The nose of a toy robot rests on a free-rolling 58 mm ball. This part passes the load from chassis to ball through small rollers. The datum is the ball's centre: x left, y rear, z up.

- Load: 6 N downwards on the ball, in forward travel, reverse and turns; knocks when the robot is dropped.
- Rollers: 5 mm across, 2.6 wide, on steel pins 1.5 x 6 mm. No pin may depend on its press fit alone.
- Chassis bosses end at z -5, at (±37, 5) and (0, 39), each with a spigot 4.2 mm across and 1 high around a hole for a 2.6 mm screw.
- The chassis keeps the ball from dropping out below.
- At the front, the bumpers' lips pass at z 6.5, from 32.5 mm off the upright axis outwards.
- Indoor dust and hair.
- 50,000 a year.

Three rollers carry the nose: one behind, 15 degrees above the ball's equator, and one on each side at 26 degrees. If the side pair takes all 6 N, each roller sees 6 / (2 × sin 26°) = 6.8 N, of which 6.1 N pushes its fork outwards. A 1.8 mm gusset therefore props each side fork on its screw ear. Two more rollers, low at the front, hold the ball in reverse.

The forks of the first three open downwards, where the ball shuts them. The front two open upwards, under the bumpers' lips. So no pin can leave once the robot is built.

A ring 1 mm thick joins the forks, 0.6 mm clear of the ball, and touches it only in a fall. It is cut away at the front. ABS is moulded in one piece; since every fork opens straight up or down, the mould needs no slides. Ears 3 mm thick sit on the spigots.

CAD program (FreeCAD, mm):

```python
"""Ball cradle. An open ring round the ball, with the forks of its five rollers. The ring itself meets the ball only in a fall."""

import math
import FreeCAD as App
import Part
from FreeCAD import Vector

DRAFT = 0.75
PLAY = 0.2
CLEAR = 2.9
SOCKET = (4.35, 1.05)
BALL_R, BALL_Y = 29, -213
CRADLE_Z, CRADLE_T, CRADLE_TOP, CRADLE_FRONT, CRADLE_R, CRADLE_GAP, CRADLE_WALL = 24, 3, 42, -218, 35.5, 0.6, 1
CRADLE_SCREWS = [(37, -208), (-37, -208), (0, -174)]
GUSSET_X = (27, 32, 40.5)
GUSSET_T = 1.8
ROLLERS = [(90, 15, -1, -1), (-7, 26, 9, -1), (187, 26, 9, -1), (-30, 3, -1, 1), (210, 3, -1, 1)]
ROLLER_D, ROLLER_W, ROLLER_PIN, FORK_EYE = 5, 2.6, (1.5, 6), 1.95
FORK_TOP, FORK_WAIST = 3, 1  # a fork that opens up ends this far over its pin, and its gap is narrowest this far under it


def polar(radius, degrees, centre=(0, 0)):
    return (centre[0] + radius * math.cos(math.radians(degrees)), centre[1] + radius * math.sin(math.radians(degrees)))


def tan(degrees):
    return math.tan(math.radians(degrees))


def rib(x0, x1, y0, y1, z0, z1, draft=DRAFT):
    """A block of this size at z0, drafted towards z1."""
    wide, deep, high = x1 - x0, y1 - y0, abs(z1 - z0)
    less = high * tan(draft)
    way = math.copysign(1, z1 - z0)
    wedge = Part.makeWedge(0, 0, 0, less, less, wide, high, deep, deep - less, wide - less)
    wedge.Placement = App.Placement(Vector(x0, y1 if way > 0 else y0, z0), App.Rotation(Vector(1, 0, 0), 90 * way))
    return wedge


def rounded(corners, inset=0):
    """A closed outline through corners (x, y, radius), anticlockwise, moved inwards by inset."""
    arcs = []
    for before, here, after in zip(corners[-1:] + corners[:-1], corners, corners[1:] + corners[:1]):
        p = Vector(*here[:2])
        a, b = (p - Vector(*before[:2])).normalize(), (Vector(*after[:2]) - p).normalize()
        turn = math.atan2(a.cross(b).z, a.dot(b))
        middle = Vector(-a.y - b.y, a.x + b.x, 0).normalize()
        p = p + middle * (inset / math.cos(turn / 2))
        r = max(here[2] - math.copysign(1, turn) * inset, 0.3) if here[2:] and here[2] else 0
        back = r * abs(math.tan(turn / 2))
        arcs.append((p - a * back, p + middle * math.copysign(r / math.cos(turn / 2) - r, turn), p + b * back, r))
    edges = []
    for (start, mid, end, r), following in zip(arcs, arcs[1:] + arcs[:1]):
        if r:
            edges.append(Part.Arc(start, mid, end).toShape())
        edges.append(Part.makeLine(end, following[0]))
    return Part.Wire(edges)


def block(corners, z0, z1, draft=DRAFT):
    """A drafted solid on a rounded outline."""
    low = rounded(corners).translated(Vector(0, 0, z0))
    high = rounded(corners, abs(z1 - z0) * tan(draft)).translated(Vector(0, 0, z1))
    return Part.makeLoft([low, high], True, True)


def wrap(circles):
    """The outline of a band round circles (x, y, radius), listed anticlockwise."""
    normals = []
    for a, b in zip(circles, circles[1:] + circles[:1]):
        normals.append(math.degrees(math.atan2(b[1] - a[1], b[0] - a[0]) - math.acos((a[2] - b[2]) / math.dist(a[:2], b[:2]))))
    edges = []
    for k, (a, b) in enumerate(zip(circles, circles[1:] + circles[:1])):
        turn = (normals[k] - normals[k - 1]) % 360
        edges.append(Part.Arc(*[Vector(*polar(a[2], normals[k - 1] + turn * f, a)) for f in (0, 0.5, 1)]).toShape())
        edges.append(Part.makeLine(Vector(*polar(a[2], normals[k], a)), Vector(*polar(b[2], normals[k], b))))
    return Part.Wire(edges)


def lobe(circles, z0, z1):
    """A solid round circles."""
    return Part.Face(wrap(circles)).translated(Vector(0, 0, z0)).extrude(Vector(0, 0, z1 - z0))


def prism(outline, half):
    """An outline stood up on the XZ plane, extruded by half to each side."""
    face = Part.Face(outline)
    face.Placement = App.Placement(Vector(0, half, 0), App.Rotation(Vector(1, 0, 0), 90))
    return face.extrude(Vector(0, -2 * half, 0))


def turned(arc, corners):
    """A solid of revolution round the z axis. Its profile (radius, z) is an arc through three points, closed through corners."""
    start, mid, end = [Vector(0, -r, z) for r, z in arc]
    line = Part.makePolygon([end] + [Vector(0, -r, z) for r, z in corners] + [start])
    profile = Part.Wire([Part.Arc(start, mid, end).toShape()] + line.Edges)
    return Part.Face(profile).revolve(Vector(0, 0, 0), Vector(0, 0, 1), 360)


def seat(x, y, z, deep):
    """The socket for a spigot, and the screw's hole on through the piece."""
    socket = Part.makeCylinder(SOCKET[0] / 2, SOCKET[1], Vector(x, y, z))
    return socket.fuse(Part.makeCylinder(CLEAR / 2, deep, Vector(x, y, z)))


def roller_centre(latitude):
    """A roller's distance from the ball's upright axis, and its height over the ball's centre."""
    return polar(BALL_R + 0.02 + ROLLER_D / 2, latitude)


def ball_room():
    """What the cradle leaves free round the ball."""
    r, foot = BALL_R + CRADLE_GAP, CRADLE_Z - BALL_R - 1
    return turned([(r, 0), polar(r, 45), (0, r)], [(0, foot), (r + 0.1, foot)])


def roller_fork(azimuth, latitude, wall, way):
    """Two cheeks that carry a roller's pin, and the wall that joins them."""
    (u, z), foot, half = roller_centre(latitude), CRADLE_Z - BALL_R, ROLLER_PIN[1] / 2 + 1.15
    back, top = u + ROLLER_D / 2 + 1.7, z + (FORK_TOP if way > 0 else FORK_EYE)
    side = rounded([(u - 3, foot), (back + PLAY, foot), (back, wall), (u + FORK_EYE + 0.15, wall), (u + FORK_EYE, top, FORK_EYE - 0.1), (u - FORK_EYE - 0.6, top, 1)])
    fork = prism(side, 6).common(rib(0, 50, -half, half, top + 0.1, foot - 1, -0.55))
    return fork.rotated(Vector(0, 0, 0), Vector(0, 0, 1), azimuth)


def roller_room(azimuth, latitude, way):
    """The room of a roller, and the slots into which its pin is pressed. The ball shuts the forks that open down, the bumpers' lips those that open up."""
    (u, z), (d, long), foot = roller_centre(latitude), ROLLER_PIN, CRADLE_Z - BALL_R - 1
    r, half, wide, back = d / 2 - 0.015, long / 2 + 0.1, ROLLER_W / 2 + 0.15, u + ROLLER_D / 2 + 0.3
    mouth = z + way * 2.5
    sides = Part.makePolygon([Vector(u - r, z), Vector(u - r, mouth), Vector(u + r, mouth), Vector(u + r, z)])
    bottom = Part.Arc(Vector(u + r, z), Vector(u, z - way * r), Vector(u - r, z)).toShape()
    slot = prism(Part.Wire(sides.Edges + [bottom]), half)
    if way > 0:
        top = z + FORK_TOP + 1
        gap = [rib(u - r - 0.1, u + r + 0.1, -half - 0.01, half + 0.01, z + 2, top, -0.55)]
        gap += [rib(15, back, -wide, wide, z - FORK_WAIST, end, -0.55) for end in (top, foot)]
    else:
        gap = [rib(15, back, -wide, wide, z + 3, foot, -0.55)]
    room = slot.multiFuse([rib(15, u + r + 0.1, -half - 0.01, half + 0.01, z - 2, foot, -0.55)] + gap)
    return room.rotated(Vector(0, 0, 0), Vector(0, 0, 1), azimuth)


def fork_gusset():
    """The gusset of the left fork, and the part of the ear on which it stands."""
    (near, knee, far), (x, y), foot, top = GUSSET_X, CRADLE_SCREWS[0], CRADLE_Z - BALL_R, CRADLE_TOP - BALL_R
    ear = foot + CRADLE_T
    side = rounded([(near, foot), (far, foot), (far, ear + 1), (knee, top), (near, top)])
    blade = prism(side, 6).common(rib(0, 50, -GUSSET_T / 2, GUSSET_T / 2, ear - 1, top + 1, 0.55))
    return blade.fuse(lobe([(x, y - BALL_Y, 4), (knee, 0, 2), (far - 1, 0, 2)], foot, ear))


outer, foot, top = BALL_R + CRADLE_GAP + CRADLE_WALL, CRADLE_Z - BALL_R, CRADLE_TOP - BALL_R
cradle = turned(
    [(outer, 0), polar(outer, 15), (math.sqrt(outer * outer - top * top), top)],
    [(20, top), (20, foot), (CRADLE_R, foot), (CRADLE_R, foot + CRADLE_T), (outer + 1, foot + CRADLE_T)],
)
cradle = cradle.cut(block([(0, 0), polar(80, ROLLERS[4][0] + 3), polar(80, ROLLERS[3][0] - 3)], foot - 1, top + 1, -DRAFT))
cradle = cradle.cut(rib(-40, 40, -60, CRADLE_FRONT - BALL_Y, 3, top + 1, -DRAFT))
cradle = cradle.multiFuse([roller_fork(*row) for row in ROLLERS])
cradle = cradle.multiFuse([lobe([(x, y - BALL_Y, 4), (0.7 * x, 0.7 * (y - BALL_Y), 8)], foot, foot + CRADLE_T) for x, y in CRADLE_SCREWS])
gusset = fork_gusset()
cradle = cradle.multiFuse([gusset, gusset.mirror(Vector(0, 0, 0), Vector(1, 0, 0))]).removeSplitter()
cradle = cradle.cut(ball_room())
for azimuth, latitude, _, way in ROLLERS:
    cradle = cradle.cut(roller_room(azimuth, latitude, way))
for x, y in CRADLE_SCREWS:
    cradle = cradle.cut(seat(x, y - BALL_Y, foot, CRADLE_T))

result = cradle.removeSplitter()
Part.show(result)
```
